- It holds a plastic syringe barrel, used as a water cylinder, and lets it rock through about 10 degrees as it lifts a toy's arms.
- Datum: the pivot axis, a fixed level dowel of 6 mm.
- The barrel is 17.6 mm outside. Its axis is square to the dowel and passes 18 mm from it.
- Along the dowel there are 37.5 mm between a post and the toy's mast.
- The piston loads the barrel with up to 25 N lengthwise. Because the barrel is offset, it also tries to tip in its seat with 0.45 N·m.
- The barrel must not slip, yet must come out by hand.
- Holes are used as drilled, and no moulded parts can be made.
- Needed: 2,000 a year.

A block of pine does this with two holes. It is 35 mm along the dowel, which leaves 2.5 mm of the room free, and 40 mm the other way. The long bearing on the dowel keeps the barrel from wagging sideways.

The pivot hole is 6.4 mm, to run free. The socket is 18 mm, so a barrel wound with two turns of tape jams in it and can still be pulled out. A tight bore would depend on every barrel's diameter. Over the block's 12 mm thickness, the tipping moment becomes about 38 N at each mouth of the socket.

Grain runs along the dowel, so the 5 mm wall beyond the socket bends along its fibres. Between socket and pivot there are 5.8 mm. The strip is bevelled by 2.5 mm at the pivot end, then sawn off and drilled in a jig.

The model, in build123d:

```python
"""Rocker holder."""

from math import acos, tan
from build123d import *

STICK = 12
RUN_HOLE = 6.4
LEAD_IN = 0.3  # at the mouths of the holes
HOLDER_WIDTH, HOLDER_LENGTH, HOLDER_THICKNESS = 35, 40, 12
HOLDER_PIVOT, SOCKET_AT, SOCKET = 8, 18, 18
HOLDER_BEVEL = 2.5  # on both edges of the pivot end
ROCKER = [  # one half
    (-HOLDER_PIVOT, HOLDER_THICKNESS / 2 - HOLDER_BEVEL), (HOLDER_BEVEL - HOLDER_PIVOT, HOLDER_THICKNESS / 2), (HOLDER_LENGTH - HOLDER_PIVOT, HOLDER_THICKNESS / 2),
]


def both_halves(half):
    """An outline that is symmetric about x, from its half."""
    return [*half, *((x, -y, *r) for x, y, *r in reversed(half))]


def outline(corners):
    """The face inside a list of corners, rounded where a corner has a radius."""
    points = [Vector(corner[:2]) for corner in corners]
    with BuildSketch(mode=Mode.PRIVATE) as sketch:
        with BuildLine():
            ends = []
            for k, (corner, point) in enumerate(zip(corners, points)):
                back, on = ((points[n % len(points)] - point).normalized() for n in (k - 1, k + 1))
                radius, half = sum(corner[2:]), acos(back.dot(on)) / 2
                ends.append((point + back * radius / tan(half), point + on * radius / tan(half)))
                if radius:
                    TangentArc(*ends[-1], tangent=-back)
            for (_, start), (end, _) in zip(ends, ends[1:] + ends[:1]):
                Line(start, end)
        make_face()
    return sketch.face()


def cross_hole(middle, along, d, through=STICK):
    """A hole right through, with a lead-in at both mouths."""
    for out in (Vector(along), -Vector(along)):
        with Locations(Plane(Vector(middle) + out * through / 2, z_dir=out)):
            CounterSinkHole(d / 2, d / 2 + LEAD_IN, through, 90)


def holder_holes(pivot_hole):
    """A holder takes its barrel along z, and has its pivot and its grain along x."""
    cross_hole((0, 0, 0), (1, 0, 0), pivot_hole, HOLDER_WIDTH)
    cross_hole((0, SOCKET_AT, 0), (0, 0, 1), SOCKET, HOLDER_THICKNESS)


with BuildPart() as block:
    with BuildSketch(Plane.YZ):
        add(outline(both_halves(ROCKER)))
    extrude(amount=HOLDER_WIDTH / 2, both=True)
    holder_holes(RUN_HOLE)

result = block.part
```
